Where a 19 mm vacuum hose leaves the underside of a steel tank for a moving suction pad, it would chafe on the tank's cut edge; this part guides it past, in a bought slit grommet that fits a 25 mm hole in 3 mm sheet and has 30 mm flanges. The hose passes parallel to the tank's front, 8 mm ahead of that wall and 13 mm below the floor, and the floor is flat only from 8.4 mm behind the wall. A snagged hose may drag on the part with 100 N along its run, and two for each of 60 tanks are needed a year.

The grommet settles the gauge and the hole: 3.04 mm sheet with a 25 mm opening. Around it stands a ring of 17 mm outer radius, which leaves 4.5 mm of steel and backs the grommet's flanges.

The hose's line lies ahead of the tank, so the plate widens backwards into a foot that ends 45 mm behind the hole's centre. It meets the flat floor from about 16 mm on, which gives some 28 mm to weld.

A dragging hose bends the plate sideways. The weakest section runs aslant from the weld's front end to the sloping lower edge, 21 mm long and 21 mm from the hole's centre: 100 N × 21 mm over 32 mm³ is about 65 MPa. The pull also twists this section with 100 N × 14 mm, which adds about 22 MPa of shear and makes some 75 MPa in all, a third of the yield of S235. A 20 mm radius rounds the lower corner between ring and foot. Above, the ring meets the foot's top edge in a sharp inner corner 11 mm behind the hole's centre; the section there bears about 40 MPa, and even three times that stays below the yield of 235 MPa. The part is laser-cut, tumbled and painted after welding.

The part in CadQuery (millimetres):

```python
"""Hose eye. Holds a suction pad's hose clear of the tank's cut edge.

The origin is the hole's centre; x runs back under the tank, y up to its floor.
"""

import math

import cadquery as cq

T3 = 3.04
GROMMET_HOLE = 25  # for the grommets round the hoses
TANK_Z = 173
HOSE_EYE_Z = 160
HOSE_EYE_R = 17
HOSE_EYE_FOOT = 45

top = TANK_Z - HOSE_EYE_Z

result = (
    cq.Workplane("XY")
    .moveTo(0, -HOSE_EYE_R)
    .lineTo(HOSE_EYE_R, -HOSE_EYE_R)
    .lineTo(HOSE_EYE_FOOT, top)
    .lineTo(math.sqrt(HOSE_EYE_R**2 - top**2), top)
    .threePointArc((-HOSE_EYE_R, 0), (0, -HOSE_EYE_R))
    .close()
    .extrude(T3)
    .edges("|Z")
    .edges(cq.selectors.NearestToPointSelector((HOSE_EYE_R, -HOSE_EYE_R, T3 / 2)))
    .fillet(20)
    .faces(">Z")
    .workplane(origin=(0, 0, 0))
    .hole(GROMMET_HOLE)
)
```
